- Job: the moving jaw of locking pliers that clamp round surgical rods of 4.5 to 6.35 mm. A handle pushes its upper pin forward to close it.
- Datum: the pivot in the body, jaw shut on a 5.5 mm rod; x rearward, y upward.
- Pivots: 6 mm sleeves at (0, 0) and (0, 29).
- Rod axis: (−52.6, 0), square to the jaw's sides. The fixed nose bears on it from below.
- It swings 25° in a 7.15 mm channel, and up to 47° when the tool is set to its widest. The channel's floor is at y = −5.1 under the pivot and at y = 0 ahead of x = −7.
- A return spring, 5.5 mm across with 0.7 mm wire hooks, pulls with up to 15 N on a 1.5 mm pin at (3.6, 15.5), toward (42.7, −3).
- Worst loads: 2.6 kN at the rod, 5.2 kN at the upper pin, 6.8 kN at the pivot.
- The foremost 25 mm may be 8 mm wide.
- Steam at 134 °C and alkaline washing; 400 a year.

A flat bell crank does this job, and it can be milled from bar in two set-ups. It is 7 mm thick, which leaves 0.15 mm of side play and meets the nose limit. The steel is 420 stainless at 48 HRC, with a yield of about 1350 MPa, since teeth and nose both need the hardness.

The nose deepens toward the pivot to follow the bending. At 20 mm ahead of the pivot it is 8.5 mm deep, and 1 kN on the rod gives 32,600 / 82 = 400 MPa. At 2.6 kN that is 1040 MPa: enough, but with little to spare.

The seat is a toothed vee. Every rod size lies on its two middle teeth, and the outer ones keep the rod from rolling out.

The eye reaches 4.8 mm below the pivot to clear the floor, which leaves 1.8 mm of metal there. A 1 mm slit in the rear edge takes the spring's hook, so the spring pulls on the mid-plane.

The part in FreeCAD (millimetres):

```python
"""Jaw."""

import math

import FreeCAD as App
import Part
from FreeCAD import Vector

BLADE = 7  # noses, jaw, link and lever
NOSE_EDGE_R = 1  # on the jaw and on the body's nose
PIVOT_D, HOOK_PIN_D = 6, 1.5
PIN_PLAY = 0.04
SINK = 0.5
SEAT_X = -52.6
TIP_X = -55
PAD_Y = 0.9
TEETH, FLUTE_D = [(-2.2, 2), (-0.9, 2.6), (0.9, 2.6), (2.2, 2), (3, PAD_Y)], 2  # crests, from the rod's axis
GROOVE_D, GROOVE_W, GROOVE_Y, GROOVE_PITCH = 6, 0.8, 0.1, 2.6  # two cross grooves part the teeth into three rows
TIP = [(-44, 1.5, 4), (-48, PAD_Y, 3), (TIP_X, PAD_Y, 0), (TIP_X, 4.1, 0)]
CRANK, JAW_EYE, KNUCKLE_EYE, EYE_R = 29, 4.8, 5.5, 4.5  # its two eyes
JAW = [(-5.2, PAD_Y, 2.5), *TIP, (-45, 7, 15), (-7.5, 11, 15), (-KNUCKLE_EYE, CRANK + KNUCKLE_EYE, EYE_R),
       (KNUCKLE_EYE, CRANK + KNUCKLE_EYE, EYE_R), (6, 6, 20), (4, -JAW_EYE, EYE_R), (-3.7, -JAW_EYE, EYE_R)]
JAW_ANCHOR = (3.6, 15.5)  # the spring's front pin
SLIT_AT, SLIT_D, SLIT_W = (9.5, 15), 16, 1  # a sawn slit takes the spring's hook


def rounded(corners, thick):
    """A plate about the XY plane, each corner (x, y, radius) rounded."""
    points = [Vector(x, y, -thick / 2) for x, y, r in corners]
    plate = Part.Face(Part.makePolygon(points + points[:1])).extrude(Vector(0, 0, thick))
    for x, y, r in corners:
        if r:
            corner = Vector(x, y, 0)
            edge = min(plate.Edges, key=lambda e: e.CenterOfMass.distanceToPoint(corner))
            plate = plate.makeFillet(r, [edge])
    return plate


def flute(start, end):
    """An arc from crest to crest, bulging to the left of its chord."""
    chord = end - start
    r = FLUTE_D / 2
    sagitta = r - math.sqrt(r**2 - (chord.Length / 2) ** 2)
    middle = (start + end) * 0.5 + Vector(-chord.y, chord.x, 0) * (sagitta / chord.Length)
    return Part.Arc(start, middle, end).toShape()


def seat_outline():
    teeth = [Vector(SEAT_X + x, y, -BLADE) for x, y in TEETH]
    flutes = [flute(start, end) for start, end in zip(teeth, teeth[1:])]
    back = Part.makePolygon([
        teeth[-1],
        Vector(SEAT_X, 0, -BLADE),
        Vector(TIP_X - 1, 0, -BLADE),
        Vector(TIP_X - 1, teeth[0].y, -BLADE),
        teeth[0],
    ])
    return Part.Wire(flutes + back.Edges)


def seat():
    """What the rod seat takes out of the jaw; mirrored, out of the body."""
    grooves = [
        Part.makeCylinder(GROOVE_D / 2, GROOVE_W, Vector(SEAT_X, GROOVE_Y, side * GROOVE_PITCH / 2 - GROOVE_W / 2))
        for side in (1, -1)
    ]
    return Part.Face(seat_outline()).extrude(Vector(0, 0, 2 * BLADE)).multiFuse(grooves)


def make_pin(d, length, play=PIN_PLAY):
    """A pin as riveted; with no play, its hole."""
    r, end = (d - play) / 2, length / 2
    sink = SINK + play / 2
    profile = [(0, -end), (r + sink, -end), (r, sink - end), (r, end - sink), (r + sink, end), (0, end), (0, -end)]
    face = Part.Face(Part.makePolygon([Vector(x, 0, z) for x, z in profile]))
    return face.revolve(Vector(0, 0, 0), Vector(0, 0, 1), 360)


jaw = rounded(JAW, BLADE)
rims = [e for e in jaw.Edges if abs(e.CenterOfMass.z) > BLADE / 4]
jaw = jaw.makeFillet(NOSE_EDGE_R, rims)
jaw = jaw.cut(seat())
for y in (0, CRANK):
    jaw = jaw.cut(Part.makeCylinder(PIVOT_D / 2, 2 * BLADE, Vector(0, y, -BLADE)))
jaw = jaw.cut(Part.makeCylinder(SLIT_D / 2, SLIT_W, Vector(*SLIT_AT, -SLIT_W / 2)))
jaw = jaw.cut(make_pin(HOOK_PIN_D, BLADE, play=0).translated(Vector(*JAW_ANCHOR, 0)))

result = jaw
Part.show(result)
```
